We need the chamber-side flange of a vacuum tube adapter, 600 a year. Measure heights from its sealing face.

It mates with a CF40 port: 69.3–70 mm across, 12.7–13 mm thick, recess 48.3 mm, knife tip on 41.9 mm at 0.6–0.7 mm depth, outer flank 20°, root radius 0.25 mm at most. The gasket is 48.15 × 37 × 2 mm copper, and helium must reach its outer edge. Six M6 or 1/4-28 bolts on 58.7 mm are tightened to 12–16 N m.

From the back comes a stainless tubular body. Its 22.2 mm neck ends in a shoulder at 4.7 mm; an 18.9 mm spigot with a 1.5 mm wall continues to 1.3 mm. This joint is permanent and vacuum-tight, and may leave no crevice open to vacuum. The bake reaches 150 °C. Our lathe tools cannot reach a flank that falls toward the recess wall.

The crevice rule puts the joint on the chamber side, as a TIG weld, so the material is low-carbon 304L. The socket is 22.3 mm with a step at 4.7 mm, then a 19.0 mm hole. The recess floor lies at 1.3 mm, flush with the spigot's end. A groove 1.5 × 1.5 mm leaves a 1.5 mm lip round the hole, equal to the spigot's wall, so both edges melt alike.

The disc is turned from 70 mm bar on both sides. The knife flank is roughed on the mill, then ground with the tip in one pass; its root radius is 0.1 mm.

Six 6.75 mm holes clear either bolt. Midway between holes, two opposite slots 1.8 mm wide bring helium to the gasket. They rise from 3.2 mm deep at the rim to 1.2 mm at the recess. The flank's root there is 1.8 mm deep, so the cutter can break through without touching it.

The model, in CadQuery:

```python
"""Flange."""

import cadquery as cq
from math import radians, tan

FLANGE_D, FLANGE_T, FLANGE_CHAMFER = 69.3, 12.7, 0.5
BOLTS, BOLT_CIRCLE, BOLT_HOLE, BOLT_CHAMFER = 6, 58.7, 6.75, 0.4
RECESS_D, FLOOR_DEPTH = 48.3, 1.3  # takes the CF40 copper gasket
KNIFE_D, KNIFE_DEPTH, KNIFE_FLANK, KNIFE_BACK = 41.9, 0.65, 20, 15  # flank to the face, back to the axis
ROOT_DEPTH = KNIFE_DEPTH + (RECESS_D - KNIFE_D) / 2 * tan(radians(KNIFE_FLANK))
FLOOR_D = KNIFE_D - 2 * (FLOOR_DEPTH - KNIFE_DEPTH) * tan(radians(KNIFE_BACK))
ROOT_R = 0.1  # 0.25 at most in the standard
SLOT_W, SLOT_DEPTH, SLOT_ANGLE = 1.8, 3.2, 180 / BOLTS
SLOT_INNER_DEPTH = 1.2  # the slots get shallower inward to clear the knife's flank
SLOT_SLOPE = (SLOT_DEPTH - SLOT_INNER_DEPTH) / ((FLANGE_D - RECESS_D) / 2)
SOCKET_D, SOCKET_CHAMFER = 22.3, 0.2
SOCKET_Z, STEP_CHAMFER = 4.7, 0.4  # the step that the neck stands on
THROUGH_D = 15.9  # clear bore
WELD_LIP, RELIEF_W, RELIEF_DEPTH = 1.5, 1.5, 1.5  # equal lips on neck and flange, flush with the floor, and the groove round them
SPIGOT_D = THROUGH_D + 2 * WELD_LIP
SPIGOT_BORE = SPIGOT_D + 0.1
RELIEF_D = SPIGOT_BORE + 2 * WELD_LIP


def rim(part, d, *heights):
    """The round edges of diameter d at the given heights."""
    return part.edges("%CIRCLE").filter(
        lambda e: abs(2 * e.radius() - d) < 0.01 and any(abs(e.Center().z - z) < 0.01 for z in heights)
    )


flange = (
    cq.Workplane("XZ")
    .polyline([
        (SPIGOT_BORE / 2, FLOOR_DEPTH),
        (RELIEF_D / 2, FLOOR_DEPTH),
        (RELIEF_D / 2, FLOOR_DEPTH + RELIEF_DEPTH),
        (RELIEF_D / 2 + RELIEF_W, FLOOR_DEPTH + RELIEF_DEPTH),
        (RELIEF_D / 2 + RELIEF_W, FLOOR_DEPTH),
        (FLOOR_D / 2, FLOOR_DEPTH),
        (KNIFE_D / 2, KNIFE_DEPTH),
        (RECESS_D / 2, ROOT_DEPTH),
        (RECESS_D / 2, 0),
        (FLANGE_D / 2, 0),
        (FLANGE_D / 2, FLANGE_T),
        (SOCKET_D / 2, FLANGE_T),
        (SOCKET_D / 2, SOCKET_Z),
        (SPIGOT_BORE / 2, SOCKET_Z),
    ])
    .close()
    .revolve(360, (0, 0, 0), (0, 1, 0))
)
flange = rim(flange, RECESS_D, ROOT_DEPTH).fillet(ROOT_R)
flange = rim(flange, FLANGE_D, 0, FLANGE_T).chamfer(FLANGE_CHAMFER)
flange = rim(flange, SOCKET_D, FLANGE_T).chamfer(SOCKET_CHAMFER)
flange = rim(flange, SPIGOT_BORE, SOCKET_Z).chamfer(STEP_CHAMFER)

bolt_holes = (
    cq.Workplane("XY")
    .polarArray(BOLT_CIRCLE / 2, 0, 360, BOLTS)
    .circle(BOLT_HOLE / 2)
    .extrude(FLANGE_T)
)
flange = flange.cut(bolt_holes)
flange = rim(flange, BOLT_HOLE, 0, FLANGE_T).chamfer(BOLT_CHAMFER)

inner = RECESS_D / 2 - ROOT_R
slots = (
    cq.Workplane("XZ")
    .polyline([
        (inner, 0),
        (FLANGE_D / 2, 0),
        (FLANGE_D / 2, SLOT_DEPTH),
        (inner, SLOT_INNER_DEPTH - ROOT_R * SLOT_SLOPE),
    ])
    .close()
    .extrude(SLOT_W / 2, both=True)
    .mirror("YZ", union=True)
    .rotate((0, 0, 0), (0, 0, 1), SLOT_ANGLE)
)

result = flange.cut(slots)
```
